A spin coater's polypropylene chuck needs a hub that seats it on the spindle. One M6 screw from above releases the chuck for cleaning.

Heights are from the spindle's shoulder.
- Spindle: below the shoulder, 22 mm in diameter with two flats 18 mm apart and 8 mm high. Above it, a 16 mm nose with an O-ring, 12.5 mm high, tapped M6.
- Chuck: bore 30 mm from -7 to 16 mm. Above that, a web up to 19.94 mm with a 10 mm hole, under an 18 mm washer. In the bore's roof are three 3 mm holes at radius 12.25 mm, at 45°, 165° and 285° from the flats' direction.
- Fixed collar below: at -10 mm.

Vacuum of 85 kPa passes through, with traces of process liquid: photoresist, IPA, TMAH and dilute HF. Speed: 12,000 rpm; peak torque: 3.4 N m. The chuck must stay centred as it grows with heat and speed. Build 50 a year.

Polypropylene would creep under a clamping screw, so the screw's force must pass through steel. The hub is turned from 17-4PH, which is stainless and hard enough for a seat that is often parted. Dilute HF attacks it, though, even in traces: the hub is rinsed with water whenever the chuck is cleaned, and chuck and hub are replaced once the seat or the 16 mm bore is pitted, or the vacuum with a wafer on gets weaker. The O-ring's groove in the top face is hidden in the chuck, so only a leak shows that it is pitted.

It rests on the spindle's shoulder, and its roof clears the nose by 0.5 mm. A slot 18 mm wide takes the flats. The 16 mm bore has a tapered mouth, which eases the nose's O-ring in.

The outside is knurled to 30.2 mm and pressed into the chuck. Three pins, half in each part, drive the chuck and keep it centred as the plastic grows. Each carries 3.4 / (3 × 0.01225) = 93 N, or 13 MPa in shear.

A 10 mm neck goes up through the chuck's web and ends 0.04 mm below its top. The washer nips the plastic by that much, then stops on steel. A 16 × 1.5 O-ring in the top face seals the vacuum.

The part in build123d (millimetres):

```python
"""Chuck hub. Heights are from the machine's floor: the spindle's shoulder is at z = 281."""

import math
from build123d import *

CLEARANCE = {3: 3.4, 4: 4.5, 5: 5.5, 6: 6.6, 8: 9}
LARGE_WASHER = {5: (15, 5.3, 1), 6: (18, 6.4, 1.6)}  # ISO 7093: outside, bore, thickness
SLIP = 0.04
THIN_CORD, THIN_GROOVE_W, THIN_GROOVE = 1.5, 2, 1.2
NOSE_D = 16
NOSE_Z = 281
NOSE_TOP = 293.5
CHUCK_SCREW_Z = 302.5
FLATS, FLATS_Z = 18, 274  # two flats under the nose drive the chuck; until they have entered, its screw doesn't reach the thread
HUB_D = 30
HUB_KNURL = 0.2
HUB_TOP = 297
HUB_NECK = 10
HUB_PIN_D, HUB_PIN_L, HUB_PIN_R, HUB_SEAL = 3, 12, 12.25, 16  # three pins drive the chuck, and keep it centred as it grows with heat and speed
HUB_GROOVE_R = [(HUB_SEAL + THIN_CORD + s * THIN_GROOVE_W) / 2 for s in (-1, 1)]  # the O-ring on the hub's face seals the vacuum
HUB_ROOF = NOSE_TOP + 0.5
WASHER_Z = CHUCK_SCREW_Z - LARGE_WASHER[6][2]
HIGH = (Align.CENTER, Align.CENTER, Align.MAX)
FACING = {"+z": (0, 0, 0), "-z": (180, 0, 0), "+x": (0, 90, 0), "-x": (0, -90, 0), "+y": (-90, 0, 0), "-y": (90, 0, 0)}


def seat(x, y, z, facing="+z"):
    """The place of a screw or fitting whose head looks that way."""
    return Location((x, y, z), FACING[facing])


def ring_of(radius, count, start=0):
    return [(radius * math.cos(a), radius * math.sin(a)) for a in (math.radians(start + 360 * k / count) for k in range(count))]


HUB_PINS = [seat(x, y, HUB_TOP) for x, y in ring_of(HUB_PIN_R, 3, 45)]


def contour(*corners):
    """A polygon; a third number rounds that corner."""
    with BuildSketch() as shape:
        with BuildLine():
            Polyline(*[c[:2] for c in corners], close=True)
        make_face()
        for c in corners:
            if len(c) == 3:
                fillet(shape.vertices().sort_by_distance((*c[:2], 0))[0], c[2])
    return shape.sketch


def turned(*corners):
    """A contour of (r, z), revolved about z."""
    section = contour(*corners)
    with BuildPart() as body:
        with BuildSketch(Plane.XZ):
            add(section)
        revolve(axis=Axis.Z)
    return body.part


def block(xs, ys, zs, mode=Mode.ADD):
    with Locations((sum(xs) / 2, sum(ys) / 2, sum(zs) / 2)):
        Box(*(abs(b - a) for a, b in (xs, ys, zs)), mode=mode)


def drill(places, d, depth):
    with Locations(*places):
        Cylinder(d / 2, depth, align=HIGH, mode=Mode.SUBTRACT)


def step_drill(place, d, depth):
    """One part of a stepped hole, which ends in the drill's point of 118 degrees."""
    add(place * turned((0, 0), (d / 2, 0), (d / 2, -depth), (0, -depth - 0.3 * d)), mode=Mode.SUBTRACT)


def groove(radii, zs):
    add(turned((radii[0], zs[0]), (radii[1], zs[0]), (radii[1], zs[1]), (radii[0], zs[1])), mode=Mode.SUBTRACT)


def hub_as_turned():
    r, neck, bore, hole = (HUB_D + HUB_KNURL) / 2, (HUB_NECK - SLIP) / 2, NOSE_D / 2, CLEARANCE[6] / 2
    return turned((bore + 0.6, FLATS_Z), (r, FLATS_Z), (r, HUB_TOP - 2), (r - 0.5, HUB_TOP), (neck, HUB_TOP), (neck, WASHER_Z - 0.5), (neck - 0.2, WASHER_Z),
                  (hole, WASHER_Z), (hole, HUB_ROOF), (bore, HUB_ROOF), (bore, NOSE_Z + 1.5), (bore + 0.6, NOSE_Z))


with BuildPart() as hub:
    add(hub_as_turned())
    block((-HUB_D, HUB_D), (-FLATS / 2, FLATS / 2), (FLATS_Z, NOSE_Z), Mode.SUBTRACT)  # takes the spindle's flats
    groove(HUB_GROOVE_R, (HUB_TOP - THIN_GROOVE, HUB_TOP))
    drill(HUB_PINS, HUB_PIN_D, HUB_PIN_L / 2)
    for pin in HUB_PINS:
        step_drill(pin, HUB_PIN_D - 0.25, HUB_PIN_L / 2 + 2)

result = hub.part
```
